Torque has to get from a plain motor shaft into a tiny sun gear, up to 0.07 N m both ways at 1,500 rpm, and the joint must come apart for service. Heights are from the motor-side face of the input bearing, positive toward the gears.

The shaft is 4.99 mm in diameter and ends at −0.6 mm. A separate clamp collar, 7 mm bore and 6 mm wide, sits from −7.1 to −1.1 mm. It has one slit, and opposite that a 1.5 mm pin at −4.1 mm, which reaches in to 2.75 mm from the axis and keeps collar and hub together. The motor's pilot ends at −8.6 mm.

The bearing is 8 x 12 x 3.5 mm, and its inner ring is 9.2 mm outside. The housing's opening before it is 11 mm. The sun has a 7-tooth spline, module 0.3, 20°, shift +0.7, 2.52 mm over its ground tips and 5 mm long, and its step must rest at 5 mm. A fixed plate lies at 5.4 mm. 4,000 a year.

One turned piece of 42CrMo4 does three jobs: it grips the shaft, runs in the bearing and holds the sun. Both bores and the bearing seat are cut in one chucking, since any offset goes straight into the gear mesh.

The shaft's end is a 5 mm bore, cut by a 0.8 mm slit, 5.8 mm long, into two jaws. The collar presses only on a 3 mm land at their free ends, 6.99 mm in diameter. Behind it the jaws are necked to 6.6 mm and bend there. The land is held to +0.009 mm, so the collar has little play to close. The pin's hole is 2 mm, so the jaws close on the shaft and never on the pin.

A 9 mm shoulder stops the bearing on an 8.005 mm seat. The hub runs on past the bearing to 5 mm, which gives the broached spline its full length. The spline is tight on the sun's tips, which centre it, and 0.01 mm free on the flanks.

The model, in CadQuery:

```python
"""Input hub. z = 0 is the free end of its jaws, 7.1 mm to the motor's side of the bearing face that the brief measures from; +z points to the gears."""

from math import acos, cos, degrees, pi, radians, sin, tan
import cadquery as cq

COVER_H = 15
REAR_H = 8
STACK_H = 18
FRONT_H = 7
Z_REAR = COVER_H
Z_STACK = Z_REAR + REAR_H
Z_FRONT = Z_STACK + STACK_H
Z_ADAPTER = Z_FRONT + FRONT_H
SLIP = 0.01  # off a ground shaft that a hub or collar slides on
BEARING_PRESS = 0.005
LEAD_IN = 0.3
INPUT_BEARING = (8, 12, 3.5, 9.2)  # MR128
MOTOR_SHAFT_D = 5
FRONT_STUB = 10
MODULE = 0.3
PRESSURE_ANGLE, SHIFT = 20, 0.7  # the shift frees the sun of undercut and keeps the contact off its base circle
SUN_TEETH = 7
PLANET_TEETH = 28
RING_TEETH = SUN_TEETH + 2 * PLANET_TEETH
RATIO = 1 + RING_TEETH / SUN_TEETH
SPLINE_D, SPLINE_BORE, SPLINE_L = 2.5, 2, 5  # the sun's own teeth, ground down
SPLINE_PLAY = 0.01
INPUT_SEAT_Z = 10.6
HUB_D, HUB_SHOULDER_D, HUB_SLIT, HUB_SLIT_L = 7, 9, 0.8, 5.8
HUB_LAND, HUB_NECK_D = 3, 6.6  # the collar presses only on the free ends of the jaws, which bend in the neck behind
COLLAR_W = 6
Z_COLLAR = 51.5
HUB_PIN_HOLE = 2  # wide enough that the hub's jaws close on the shaft and never on the pin
Z_INPUT_BEARING = Z_ADAPTER + INPUT_SEAT_Z
HUB_SEAT_Z = Z_INPUT_BEARING - Z_COLLAR
HUB_L = HUB_SEAT_Z + SPLINE_L
HUB_BORE_L = Z_ADAPTER + FRONT_STUB + 0.3 - Z_COLLAR
FLAT_ANGLE = 247
SUN_ANGLE = RATIO * FLAT_ANGLE


def polar(radius, angle):
    return radius * cos(radians(angle)), radius * sin(radians(angle))


def half_section(*corners):
    """Half the section of a round piece, from (diameter, z) corners; a third number chamfers that corner."""
    points = []
    for k, (d, z, *size) in enumerate(corners):
        corner = cq.Vector(d / 2, z)
        if size:
            for near_d, near_z, *_ in (corners[k - 1], corners[(k + 1) % len(corners)]):
                along = (cq.Vector(near_d / 2, near_z) - corner).normalized()
                points.append(corner + along * size[0])
        else:
            points.append(corner)
    return cq.Workplane("XZ").polyline(points).close()


def gear_outline(teeth, shift, root_d, tip_d, thinner, arcs=1):
    """Involute spur teeth, the first one on +x, with so many arcs to a flank; below the base circle the flanks are radial."""
    angle = radians(PRESSURE_ANGLE)
    base = MODULE * teeth / 2 * cos(angle)
    root, tip = root_d / 2, tip_d / 2
    start = max(base, root)

    def flank(radius, side, middle):
        roll = acos(base / max(radius, start))
        half = (pi / 2 + 2 * shift * tan(angle) - thinner / MODULE) / teeth + tan(angle) - angle - tan(roll) + roll
        return polar(radius, middle + side * degrees(half))

    radii = [start + (tip - start) * (k / (2 * arcs)) ** 1.2 for k in range(2 * arcs + 1)]
    outline = cq.Workplane("XY").moveTo(*flank(root, -1, 0))
    for k in range(teeth):
        here, ahead = k * 360 / teeth, (k + 1) * 360 / teeth
        if root < start:
            outline = outline.lineTo(*flank(start, -1, here))
        for first in range(0, 2 * arcs, 2):
            outline = outline.threePointArc(flank(radii[first + 1], -1, here), flank(radii[first + 2], -1, here))
        outline = outline.threePointArc(polar(tip, here), flank(tip, 1, here))
        for first in range(2 * arcs, 0, -2):
            outline = outline.threePointArc(flank(radii[first - 1], 1, here), flank(radii[first - 2], 1, here))
        if root < start:
            outline = outline.lineTo(*flank(root, 1, here))
        outline = outline.threePointArc(polar(root, (here + ahead) / 2), flank(root, -1, ahead))
    return outline.close()


def hub_spline():
    """The splined hole that takes the sun."""
    outline = gear_outline(SUN_TEETH, SHIFT, SPLINE_BORE, SPLINE_D, -SPLINE_PLAY, arcs=2)
    return outline.extrude(HUB_L).rotate((0, 0, 0), (0, 0, 1), SUN_ANGLE)


COLLAR_PIN_PLANE = cq.Plane(origin=(0, 0, COLLAR_W / 2), xDir=(1, 0, 0), normal=(0, 1, 0))

sleeve, seat = HUB_D - SLIP, INPUT_BEARING[0] + BEARING_PRESS
hub = half_section((MOTOR_SHAFT_D, 0, LEAD_IN), (sleeve, 0, LEAD_IN), (sleeve, HUB_LAND), (HUB_NECK_D, HUB_LAND), (HUB_NECK_D, COLLAR_W),
                   (HUB_SHOULDER_D, COLLAR_W), (HUB_SHOULDER_D, HUB_SEAT_Z), (seat, HUB_SEAT_Z), (seat, HUB_L, LEAD_IN),
                   (SPLINE_BORE, HUB_L, LEAD_IN), (SPLINE_BORE, HUB_BORE_L), (MOTOR_SHAFT_D, HUB_BORE_L)).revolve(360, (0, 0), (0, 1))
hub = hub.cut(hub_spline())
hub = hub.cut(cq.Workplane("XY").box(HUB_SLIT, HUB_D, HUB_SLIT_L, centered=(True, True, False)))
hub = hub.cut(cq.Workplane(COLLAR_PIN_PLANE).circle(HUB_PIN_HOLE / 2).extrude(HUB_D))

result = hub
```
